The main battery plug of a beach robot is pulled by hand to isolate the machine. This piece carries its socket and two power terminals, in a gap beside the electronics box.

Datum: midway between two cross tubes, on their top faces; x along the gap, y across it.
- Cross tubes 40 wide, middles at x ±120, with an M5 thread in each at y 0.
- The box's wall is at y 17, a frame rail at y -28. A brace's lug on the rail reaches in to y -18, from x -52 to -26.
- Socket: middle x 65, y -3; M4 threads at (-14, -2) and (14, 2) from there.
- Terminals: middles x 94 and 158, y 0; M4 threads at (-2, -6) and (2, 6) from each.
- The plug is pulled along x with 60 N, 42 mm up.
- Salt spray. Two a year.

Everything stands on one level, so a flat strip across the two tubes is enough. It is laser-cut from 5052-H32, which resists salt, and anodised. No bend is needed.

The strip is 30 mm wide, which leaves 2 mm to the box, 13 mm to the rail and 3 mm to the brace's lug. It is 310 mm long, from the front tube to beyond the rear terminal. Its corners are rounded to 4 mm.

Pulling the plug sets the thickness. 60 N at 42 mm is 2.5 N m. The socket stands 182 mm along a span of 240 mm, so the strip sees up to 1.9 N m. At a 4.5 mm screw hole, 25.5 x 2 mm of metal is left, and bends to 1,910 / 17 = 112 MPa. The sheet yields at about 195 MPa, so 2 mm holds. The units are screwed on from below before the strip goes in.

One screw head decides where the socket and the front terminal stand. With the terminal's middle at x 94, as in the brief, it has a screw at x 96, and the 7.6 mm button head ends 0.2 mm from the rear tube's edge at x 100. The holes have 0.25 mm of play each way, so the head can land on the tube and keep the strip from lying flat. The terminal's holes are therefore 3 mm nearer the front tube, about a middle at x 91. That leaves 3.2 mm. The socket is only 1 mm from the terminal, so its holes move as far, to a middle at x 62. The wiring's designer is asked to let the plug and the ends of the leads follow by these 3 mm.

CAD program (CadQuery, mm):

```python
"""Ledge. Carries the battery plug and the two main terminals beside the box."""

import cadquery as cq

BEARER_X = 120
UNITS = {  # length, width; where each copy is screwed to the ledge
    "Battery socket": ((40, 20), [(62, -210)]),
    "Terminal": ((16, 28), [(91, -207), (158, -207)]),  # the front one's screw heads stay 3.2 clear of the rear tube
}
LEDGE_X, LEDGE_Y, LEDGE_W, LEDGE_T = (-135, 175), -207, 30, 2


def unit_screws(name):
    length, width = UNITS[name][0]
    return [(way * (length / 2 - 6), way * (width / 2 - 8)) for way in (-1, 1)]


def unit_holes():
    return [(a + x, b + y - LEDGE_Y) for name in UNITS for a, b in UNITS[name][1] for x, y in unit_screws(name)]


ledge = (
    cq.Workplane("XY")
    .center(sum(LEDGE_X) / 2, 0)
    .rect(LEDGE_X[1] - LEDGE_X[0], LEDGE_W)
    .extrude(LEDGE_T)
    .edges("|Z")
    .fillet(4)
)
bearer_holes = cq.Workplane("XY").pushPoints([(-BEARER_X, 0), (BEARER_X, 0)]).circle(5.5 / 2).extrude(LEDGE_T)
screw_holes = cq.Workplane("XY").pushPoints(unit_holes()).circle(4.5 / 2).extrude(LEDGE_T)

result = ledge.cut(bearer_holes).cut(screw_holes)
```
